The lid of a small tracked snow carrier is also its open load bed and holds the cab; it carries 0.3 kg on a clear floor of at least 120 x 90 mm, bears a hand's 100 N, sheds melt water and comes off without tools. With x back from the idler axle and z up from the ground, it closes a hull 112 mm wide at z 62.5 as far back as x 274.5, on a 3 mm wide foam seal that starts at x 99.8, over M3 threads at x 108 and 258, 40 mm each side of centre, for thumb screws with 12 mm heads and nylon sealing washers. The cab, whose roof line reaches z 128.3 at the joint and runs on to z 130 over the lid, meets it in a plane that crosses z 62.5 at x 66.5 and leans forward 21.4°, with M3 threads 47.5 mm each side of centre, 14 and 52 mm up the slope; each flank there shows a 17 mm white cross, 1.2 mm thick with 5 mm bars. Ten are needed a year.

Sealing comes first: the part is printed in PETG on the face that meets the foam, so that this face comes out flat. In the raised band behind the cab, the roof and the screws' pads then need support.

The band is 31 mm long and hollow. The cab's screws sit on 4 mm pads at its front, and a driver reaches them from the bed through 7 mm holes in its 2 mm back wall. The crosses lie in pockets 1.6 mm deep, so they end up 0.4 mm below the surface.

The floor is 2.6 mm thick and spans 106 mm between 3 mm walls. A strip 100 mm wide under 100 N sees 100 x 106 / 4 / 112.7 = 23.5 MPa, which a test must confirm because the print is not solid. Two scuppers, 8 x 3 mm, drain it at the stern. Thumb screws stand up in the corners and leave 138 x 102 mm clear between them. Their holes lie inside the foam's ring, so each screw needs its sealing washer to keep melt water out of the hull.

The part in CadQuery (millimetres):

```python
"""Bed. The load bed, which is the hull's lid, in one with the band that closes the cab."""

import math
import cadquery as cq

LEFT, RIGHT = -1, 1
UP = (True, True, False)
M3_CLEAR = 3.4
GLUE = 0.1
HALF_W = 56
WALL = 3
BOW_X, STERN_X, BELLY_Z, DECK_Z, RIM_Z, ROOF_Z = -13.5, 274.5, 22, 62.5, 85, 130
SLANT, BAND_X, BAND_L = 21.4, 66.5, 31  # the band leans forward; BAND_X is its front edge on the deck
NOSE = [(71, ROOF_Z), (41, 128.3), (5, 122.5), (-24, 110.3), (-44.5, 94.7), (-57, 78.7), (-61.6, 63), (-54.4, 46.3), (-33, 31.3), (BOW_X, 25.5)]
TAIL = [(267.7, RIM_Z), (272.8, 71.5), (STERN_X, DECK_Z), (269, 46), (255, 33), (238, 26), (208, BELLY_Z)]  # from the rim down to the belly
BED_FLOOR, BED_ROOT, BACK_WALL = 2.6, 2, 2  # the floor, the chamfer at the foot of the sides, and the band's back
SCUPPER, SCUPPER_Y = (8, 3), 25
BED_SCREW_XS, BED_SCREW_Y = (108, 258), 40  # with room for fingers round them
BED_SCREWS = [(x, side * BED_SCREW_Y) for x in BED_SCREW_XS for side in (LEFT, RIGHT)]
CAB_SCREW_Y = 47.5
CAB_SCREWS_UP = (14, 52)
CAB_SCREWS = [(side * CAB_SCREW_Y, up) for up in CAB_SCREWS_UP for side in (LEFT, RIGHT)]  # on the joint
CAB_BOSS = 11
PLUG_HOLE = 7
CROSS_X = 66.2
CROSS_Z = 104.4
CROSS_SPAN = 17
CROSS_BAR = 5
CROSS_POCKET = 1.6
BIG = 400  # larger than the part


def polar(r, angle):
    return r * math.cos(math.radians(angle)), r * math.sin(math.radians(angle))


def slant(back=0):
    """The joint of cab and band, or a plane that far behind it: X across, Y up the slope, Z to the rear."""
    run, rise = polar(1, SLANT)
    return cq.Plane(origin=(BAND_X + back, 0, DECK_Z), xDir=(0, 1, 0), normal=(run, 0, rise))


def ahead(back=0):
    """All that lies ahead of the joint, or of a plane that far behind it."""
    return cq.Workplane(slant(back)).rect(BIG, BIG).extrude(-BIG)


# The side outlines of the nose and the tail, from their tops down
OUTLINES = {
    "nose": cq.Edge.makeSpline([cq.Vector(*p) for p in NOSE]),
    "tail": cq.Edge.makeSpline([cq.Vector(*p) for p in TAIL], [cq.Vector(*polar(1, SLANT - 90)), cq.Vector(-1, 0)]),
}


def under_skin(name, length, depth):
    """The point that lies a depth under the outline, a length along it."""
    edge = OUTLINES[name]
    total = edge.Length()
    share = min(max(length / total, 0), 1)
    way = edge.tangentAt(share)
    inward = cq.Vector(-way.y, way.x) * (1 if name == "nose" else -1)
    point = edge.positionAt(share) + way * (length - share * total) + inward * depth
    return point.x, point.y


def skin(name, depth, start=0, end=None, steps=24):
    end = OUTLINES[name].Length() if end is None else end
    return [under_skin(name, start + (end - start) * k / steps, depth) for k in range(steps + 1)]


def nose_body(half, depth=0):
    """The body of cab and band, or the room a depth inside them, run on to the rear."""
    points, back = skin("nose", depth, -2, OUTLINES["nose"].Length() + 2), BAND_X + 2 * BAND_L
    return (
        cq.Workplane("XZ")
        .spline(points)
        .lineTo(back, points[-1][1])
        .lineTo(back, points[0][1])
        .close()
        .extrude(half, both=True)
    )


def tail_body(half, low, high, depth=0):
    """The body of the bed, or the room a depth inside it, between two heights."""
    points = skin("tail", depth, -2)
    layer = cq.Workplane(origin=(BAND_X - 1, 0, low)).box(
        STERN_X - BAND_X + 2, 2 * HALF_W + 2, high - low, centered=(False, True, False)
    )
    return (
        cq.Workplane("XZ")
        .spline(points)
        .lineTo(BAND_X, points[-1][1])
        .lineTo(BAND_X, points[0][1])
        .close()
        .extrude(half, both=True)
        .intersect(layer)
    )


def cross_outline(grown=0):
    """A cross about the origin, whose upright leans with the band."""
    a, b, lean = CROSS_BAR / 2 + grown, CROSS_SPAN / 2 + grown, math.tan(math.radians(SLANT))
    corners = [(b, -a), (b, a), (a, a), (a, b), (-a, b), (-a, a)]
    return [(way * (x - z * lean), way * z) for way in (1, -1) for x, z in corners]


back_wall, floor_z, inside = BAND_L - BACK_WALL / math.cos(math.radians(SLANT)), DECK_Z + BED_FLOOR, HALF_W - WALL

band_room = nose_body(inside, WALL).intersect(ahead(back_wall))
bosses = cq.Workplane(slant()).pushPoints(CAB_SCREWS).box(CAB_BOSS + 1, CAB_BOSS, WALL + 1, centered=UP)
band = (
    nose_body(HALF_W)
    .intersect(ahead(BAND_L))
    .cut(band_room)
    .cut(ahead())
    .cut(cq.Workplane(origin=(0, 0, DECK_Z)).rect(BIG, BIG).extrude(-BIG))
    .union(bosses)
)

room = tail_body(inside, floor_z, RIM_Z + 1, WALL).faces("<Z").edges("|X").chamfer(BED_ROOT)
bed = tail_body(HALF_W, DECK_Z, RIM_Z).cut(room).cut(ahead(BAND_L)).union(band)

# Pockets for the crosses
for side in (LEFT, RIGHT):
    bed = bed.cut(
        cq.Workplane("XZ", origin=(CROSS_X, side * HALF_W, CROSS_Z))
        .polyline(cross_outline(GLUE))
        .close()
        .extrude(side * CROSS_POCKET)
    )

# Scuppers, screw holes, and the driver's way to the cab's screws
scuppers = (
    cq.Workplane(origin=(STERN_X, 0, floor_z))
    .pushPoints([(0, side * SCUPPER_Y) for side in (LEFT, RIGHT)])
    .box(4 * WALL, *SCUPPER, centered=UP)
)
bed_holes = cq.Workplane(origin=(0, 0, DECK_Z)).pushPoints(BED_SCREWS).circle(M3_CLEAR / 2).extrude(BED_FLOOR)
cab_holes = cq.Workplane(slant()).pushPoints(CAB_SCREWS).circle(M3_CLEAR / 2).extrude(WALL + 1)
plug_holes = (
    cq.Workplane(slant())
    .workplane(offset=WALL + 1)
    .pushPoints(CAB_SCREWS)
    .circle(PLUG_HOLE / 2)
    .extrude(BAND_L)
)
bed = bed.cut(scuppers).cut(bed_holes).cut(cab_holes).cut(plug_holes)

result = bed
```
